This wheel turns the crank of a piston paint pump.

- Driven by a steel pinion: 17 spur teeth, module 1.25, 20°, 53.125 mm from the crank axis. Reduction 4:1. Backlash 0.12 mm, half of it from each wheel.
- Axial datum Z along the crank. The pinion's teeth span Z −5 to 12. Both shafts can float 0.4 mm either way.
- Shaft: 16.02 mm, with a 5 mm wide key that stands out to 10 mm from the axis. With the key pointing at −90°, the pinion's axis lies at −60°, and a tooth of the wheel must be centred there.
- In front, an eccentric begins at Z 11. Behind, a 28 mm thrust washer has its face at Z −3.4; keep 0.4 mm of play.
- Torque: 30 Nm peak, pulsing twice a turn at 304 rpm.
- Greased, closed housing. 8,000 a year.

A ratio of 4:1 on 17 teeth means 68 teeth, 87.5 mm over the tips. At 8,000 a year the wheel is pressed and sintered from steel powder, then hardened. That asks for one outline along the pressing direction, so it is a plain disc with spur teeth and no hub or web steps.

The width runs from Z −3 to 11, 14 mm. The pinion overlaps it by 2 mm behind and 1 mm in front, so the teeth stay fully covered when both shafts float.

The tooth force is 30 Nm / 42.5 mm = 706 N. In bending that is 706 / (14 × 1.25 × 0.43) = 94 MPa before the notch effect. The roots are rounded to 0.38 module, 0.475 mm, to keep that effect small.

The 16 mm bore presses on the shaft by 0.02 mm. The key slot is 5.1 mm wide and ends 0.5 mm above the key, so the key drives by its sides and doesn't wedge the wheel off centre.

The model, in FreeCAD:

```python
"""Crank gear."""

from math import acos, cos, degrees, hypot, radians, sin, tan

import FreeCAD as App
import Part
from FreeCAD import Vector

MODULE_2 = 1.25
CRANK_TEETH = 68
BACKLASH, CLUSTER_ANGLE = 0.12, -60
ROOT_RADIUS = 0.38  # of all teeth, in modules, as ISO 53 has it
CRANK_FACES = (-3, 11)
KEY_SEAT, KEY_WIDTH, KEY_SUNK = 16, 5, 3


def polar(r, angle, z):
    return Vector(r * cos(radians(angle)), r * sin(radians(angle)), z)


def upright(edge):
    a, b = edge.Vertexes[0].Point, edge.Vertexes[-1].Point
    return abs(a.z - b.z) > 1


def gear(module, teeth, phase, z0, z1):
    """Involute teeth of 20 degrees, one of them centred on the phase angle."""
    pitch = module * teeth / 2
    base, root, top = pitch * cos(radians(20)), pitch - 1.25 * module, pitch + module
    middle = (root + top) / 2

    def roll(r):
        return degrees(tan(acos(base / r)) - acos(base / r))

    def half(r):
        return 90 / teeth - degrees(BACKLASH / 4 / pitch) + roll(pitch) - roll(r)

    profile = []
    for k in range(teeth):
        a = phase + 360 * k / teeth
        p1 = polar(root, a - half(root), z0)
        p2 = polar(top, a - half(top), z0)
        p3 = polar(top, a + half(top), z0)
        p4 = polar(root, a + half(root), z0)
        p5 = polar(root, a + 360 / teeth - half(root), z0)
        profile += [
            Part.Arc(p1, polar(middle, a - half(middle), z0), p2).toShape(),
            Part.LineSegment(p2, p3).toShape(),
            Part.Arc(p3, polar(middle, a + half(middle), z0), p4).toShape(),
            Part.LineSegment(p4, p5).toShape(),
        ]

    blank = Part.Face(Part.Wire(profile)).extrude(Vector(0, 0, z1 - z0))
    corners = [
        e for e in blank.Edges
        if upright(e) and hypot(e.Vertexes[0].X, e.Vertexes[0].Y) < root + 0.01
    ]
    return blank.makeFillet(ROOT_RADIUS * module, corners)


def key_slot():
    w = KEY_WIDTH / 2 + 0.05
    depth = KEY_SEAT / 2 + KEY_WIDTH + 0.5 - KEY_SUNK
    slot = Part.makeBox(2 * w, depth, 100, Vector(-w, -depth, -50))
    corners = [
        e for e in slot.Edges
        if upright(e) and e.Vertexes[0].Y < -depth + 0.01
    ]
    return slot.makeFillet(0.5, corners)


z0, z1 = CRANK_FACES
bore = Part.makeCylinder(KEY_SEAT / 2, 100, Vector(0, 0, -50))
bore.rotate(Vector(0, 0, 0), Vector(0, 0, 1), -90)  # the seam falls in the key slot

result = gear(MODULE_2, CRANK_TEETH, CLUSTER_ANGLE, z0, z1).cut(bore.fuse(key_slot()))
Part.show(result)
```
